Behind the shoulder of a balance arm hang two stacks of weights, each on its own bar that must turn with the arm. Each bar fits over the 30 mm end of the shoulder shaft, which is the datum, and over the 20 mm end of a pin 595 mm ahead and 30 mm up. The stack sits on a 40 mm axle 720 mm behind the shaft; the axle has a conical head, 50 mm across, and is welded in. The stack weighs 1.6 kN, with its centre 90 mm outward from the bar's inner face, and the arm swings from near level to upright. A machine cover stands 16 mm inside the inner face, so nothing may project there. A separate stiffening rib will be welded to the outer face. One form should serve both sides, 80 a year.

With the arm level, the stack bends the bar edgewise by 1.6 kN × 0.72 m = 1.15 kN m. A bar 106 deep and 16 thick, less its shaft hole, has a section modulus of about 29,300 mm³, so the stress is 39 MPa. With the arm upright, the stack's offset bends it flatwise: 1.6 kN × 82 mm over the 3,230 mm³ left beside the shaft hole gives 41 MPa before the rib helps.

Plate of that size is quickest by laser, in S355. The rear end is rounded about the axle and the front end is square, 30 mm past the pin. The holes are 30.3 and 20.5 mm, so that the bar slides on over both ends at once.

The axle's hole is countersunk on both faces. The inner cone takes the axle's head flush, which keeps the 16 mm gap free, and the outer one takes the weld flush, so the weights sit flat. Because both faces are alike there, the same bar fits left and right.

CAD program (OpenSCAD, mm):

```openscad
// Weight bar.

$fn = 96;

GUIDE_BORE = 30;  // bore of a track roller that shares the shoulder shaft's end; it is that end's diameter
SEAM = 0.2;  // play of a piece in the hole that it is welded into
CROSS_AT = [595, 30];
BAR_T = 16;
BAR_W = 106;
BAR_NOSE = 625;
WEIGHT_AT = [-720, 0];
AXLE_D = 40;
AXLE_HEAD = 50;
eps = 0.01;

module outline() {
    translate(WEIGHT_AT) {
        circle(d = BAR_W, $fn = 192);
        translate([0, -BAR_W / 2])
            square([BAR_NOSE - WEIGHT_AT[0], BAR_W]);
    }
}

module hole(d, depth) {
    translate([0, 0, -eps])
        cylinder(d = d, h = depth + 2 * eps);
}

// A through hole with a 45 degree countersink at both ends.
module countersunk(d, mouth, depth) {
    sink = (mouth - d) / 2;
    rotate_extrude()
        polygon([
            [0, -eps],
            [mouth / 2, -eps],
            [mouth / 2, 0],
            [d / 2, sink],
            [d / 2, depth - sink],
            [mouth / 2, depth],
            [mouth / 2, depth + eps],
            [0, depth + eps]
        ]);
}

difference() {
    linear_extrude(BAR_T) outline();
    hole(GUIDE_BORE + 0.3, BAR_T);
    translate(CROSS_AT) hole(20.5, BAR_T);
    translate(WEIGHT_AT) countersunk(AXLE_D + SEAM, AXLE_HEAD, BAR_T);  // one end takes the axle's head, the other its weld
}
```
